- Hinges one leg of a robot's lifting arm to the edge of its turntable.
- Datum: the hinge axis, level, square to the turntable's side face.
- Turntable: 25 mm aluminium plate, top face 37 mm below the axis. Its side face lies 13 mm outboard of the leg's middle plane. At mid-thickness it has two M10 threads 52 mm apart and, between them, two 8 mm dowels 18 mm apart, all centred under the axis.
- Leg foot: 22 mm thick, rounded to 25 mm radius about the axis, swinging through 100 degrees.
- Hinge pin: 30 mm journals on both sides of the leg, in bushes of 34 mm outside diameter with 42 × 2 mm flanges next to the leg. With its flange the outboard bush is 16 mm long, the inboard one 12 mm.
- Load: 7.5 kN up or down, and 225 Nm that twists the leg about the vertical.
- Outdoors. 40 a year.

The twist asks for a fork. With an ear on each side of the leg the bushes' middles lie 37 mm apart, and 225 Nm becomes 6.1 kN on each ear. A single ear would have to take it over one bush's length.

I mill the fork in one piece from S355, so no weld lies in the load path, and bore both ears in one pass so that the pin runs true. The slot is 27 mm wide: 22 for the leg, two 2 mm flanges and 1 mm of play. It reaches 26 mm below the axis, 1 mm clear of the foot.

The leg stands inboard of the plate's edge, so the lug steps over the plate with 0.5 mm clearance and hangs a 15 mm foot down its side. Dowels carry the vertical load: 7.5 kN on two 8 mm pins is 75 MPa. The two M10 screws, sunk 6 mm, clamp the foot against tilt and twist.

The model, in build123d:

```python
"""Shoulder lug.

The hinge axis is z, pointing outboard from the leg's middle plane; y is up.
"""

from build123d import *

PLATE_T = 25
PLATE_FLAT = 198
SHOULDER = (0, 40, 37)
LUG_T, LUG_SCREWS = 15, (-26, 26)
LUG_GAP, LUG_THROAT, LUG_EAR_T = 27, 26, 10  # each lug is a fork round its leg's foot
JOURNAL_SEAT_D = 34
DOWEL = (8, 20)
LUG_DOWELS = (-9, 9)
DOWEL_HOLE = DOWEL[1] / 2 + 1
LEG_FOOT_X = 185
CLEAR = {3: 3.4, 4: 4.5, 5: 5.5, 6: 6.6, 8: 9, 10: 11, 12: 13.5}  # ISO 273
STANDING, HANGING = (Align.CENTER, Align.CENTER, Align.MIN), (Align.CENTER, Align.CENTER, Align.MAX)


def symmetric(half):
    """The right half of an outline, and its mirror image."""
    return [*half, *[(-p[0], *p[1:]) for p in reversed(half) if p[0]]]


def at_z(z):
    return Plane.XY.offset(z)


def outline(corners, plane=Plane.XY):
    """A sketch through corners (x, y), or (x, y, radius) where they are rounded."""
    with BuildSketch(plane) as sketch:
        Polygon(*[corner[:2] for corner in corners], align=None)
        for x, y, radius in (corner for corner in corners if len(corner) > 2):
            fillet(sketch.vertices().sort_by_distance((x, y, 0))[0], radius)
    return sketch.sketch


def oblong(width, height, radius=0, plane=Plane.XY, at=(0, 0)):
    with BuildSketch(plane) as sketch:
        with Locations(at):
            if radius:
                RectangleRounded(width, height, radius)
            else:
                Rectangle(width, height)
    return sketch.sketch


def drill(face, spots, d, depth):
    """Holes into a face; a negative depth goes the way that the plane looks."""
    with Locations(face), Locations(*spots):
        Cylinder(d / 2, abs(depth), align=HANGING if depth > 0 else STANDING, mode=Mode.SUBTRACT)


foot, seat, inner = -SHOULDER[2] - PLATE_T, PLATE_FLAT - LEG_FOOT_X, -LUG_GAP / 2 - LUG_EAR_T
screws = [(y, foot + PLATE_T / 2) for y in LUG_SCREWS]
with BuildPart() as lug:
    extrude(outline(symmetric([(42, foot, 2), (42, -SHOULDER[2], 10), (22, 24, 20)]), at_z(inner)), seat + LUG_T - inner)
    extrude(oblong(100, 2 * PLATE_T + 1, plane=at_z(inner), at=(0, foot)), seat - inner, mode=Mode.SUBTRACT)  # it reaches over the plate
    extrude(oblong(100, 2 * LUG_THROAT), LUG_GAP / 2, both=True, mode=Mode.SUBTRACT)
    Hole(JOURNAL_SEAT_D / 2)
    drill(at_z(seat + LUG_T), screws, CLEAR[10], LUG_T)
    drill(at_z(seat + LUG_T), screws, 18, 6)
    drill(at_z(seat), [(y, foot + PLATE_T / 2) for y in LUG_DOWELS], DOWEL[0], -DOWEL_HOLE)

result = lug.part
```
